For the oxygen hoses on a cutting torch we need the nut that pulls a hose tail onto its nipple. There are four in each machine, 12,000 a year.

Zero is the nipple's end face, with the hose beyond it. The nipple has an M12 x 1.25 right-hand thread from -8.5 to 0 and a flange at -10.5. The tail seats in the nipple with its own cone. It has a collar 10.5 mm across, whose back is at 6, then a stem of 7 mm. A crimped ferrule, wider than the stem, starts at 9. The nut is put on the tail before the ferrule and must turn freely there.

Oxygen is at 5 bar, tested at 10, and the hose may be pulled with 100 N. Nuts sit as close as 20.8 mm between centres, and a spanner must get in. No oil or grease is allowed.

The nut has 19.5 mm to live in, between the nipple's flange and the ferrule. It is 16 mm long and, when tight, lies from -8 to 8. That leaves 2.5 mm to the flange for drawing up, and 1 mm to the ferrule.

Its last 2 mm close in to a 7.2 mm hole. That ledge passes the 7 mm stem and pushes on the 10.5 mm collar. The M12 x 1.25 thread is 12 mm long, of which 8 mm engage. Behind it a plain 10.8 mm bore gives the collar room to turn.

The hexagon is 14 mm across flats, as small as an M12 thread sensibly allows: 1 mm of wall outside it. Corners are 16.2 mm, so at 20.8 mm centres the next nut begins 20.8 - 8.1 = 12.7 mm from this one's centre. That leaves 12.7 - 7 = 5.7 mm for a spanner's jaw on the flat. An ordinary 14 mm open spanner is about 30 mm across its head, and its 8 mm jaws do not pass between two nuts. These nuts need one whose head is ground round to 25 mm.

C360 hexagon bar brings the flats with it, so turning and tapping give the nut its whole shape. They also leave cutting oil in the thread, so every nut is then degreased for oxygen and bagged. Brass is safe with oxygen and runs on a brass thread without grease.

The model, in build123d:

```python
"""Union nut. z = 0 is its open end, which lies at -8 from the nipple's end face when the nut is tight; +z points to the hose."""

from collections import namedtuple
from build123d import *

UP = (0, 0, 1)
Thread = namedtuple("Thread", "d pitch start end")
UnionNut = namedtuple("UnionNut", "af thread core depth length hole")
UNION_NUT = UnionNut(14, Thread(12, 1.25, 0, 12), 10.8, 14, 16, 7.2)


def outline(corners, plane=Plane.XY, inset=0):
    """A polygon with rounded corners."""
    flat = [corner[:2] for corner in corners]
    clockwise = sum(a[0] * b[1] - a[1] * b[0] for a, b in zip(flat, flat[1:] + flat[:1])) < 0
    with BuildSketch(plane) as sketch:
        Polygon(*(flat[::-1] if clockwise else flat), align=None)
        for x, y, *radius in corners:
            if radius:
                fillet(sketch.vertices().sort_by_distance((x, y, 0))[0], radius[0])
        if inset:
            offset(amount=-inset, kind=Kind.INTERSECTION)
    return sketch.sketch


def half_section(outside, inside=None, plane=Plane.XY):
    """The half section of a round piece about the plane's normal; solid if it has no inside."""
    inside = inside or [(0, outside[0][1])]
    if inside[0][0] == 0:
        inside = [(0, outside[0][1]), *inside]
    if inside[-1][0] == 0:
        inside = [*inside, (0, outside[-1][1])]
    corners = list(dict.fromkeys((d / 2, z) for d, z in [*outside, *reversed(inside)]))
    return outline(corners, Plane(plane.origin, plane.x_dir, -plane.y_dir))


def turn(outside, inside=None, at=(0, 0, 0), along=UP, mode=Mode.ADD):
    """Revolves a profile about a line."""
    revolve(half_section(outside, inside, Plane(at, z_dir=along)), Axis(at, along), mode=mode)


def straight(d, start, end):
    return [(d, start), (d, end)]


def cut_grooves(*grooves, inside=False):
    for groove in grooves:
        if inside:
            turn(straight(*groove), mode=Mode.SUBTRACT)
        else:
            turn(straight(groove.d + 30, groove.start, groove.end), straight(*groove), mode=Mode.SUBTRACT)


def hexagon(af, z=0):
    with BuildSketch(Plane.XY.offset(z)) as sketch:
        RegularPolygon(af / 2, 6, major_radius=False)
    return sketch.sketch


def nut_corners(af, length):
    """The turned outline of a hexagon, with both ends chamfered at 30 degrees."""
    return [(af - 0.4, 0), (1.2 * af, 0.065 * af), (1.2 * af, length - 0.065 * af), (af - 0.4, length)]


size = UNION_NUT
notches = ()

with BuildPart() as nut:
    turn(nut_corners(size.af, size.length),
         [*straight(size.thread.d, 0, size.thread.end), *straight(size.core, size.thread.end, size.depth), *straight(size.hole, size.depth, size.length)])
    extrude(hexagon(size.af), size.length, mode=Mode.INTERSECT)
    cut_grooves(*notches)

result = nut.part
```
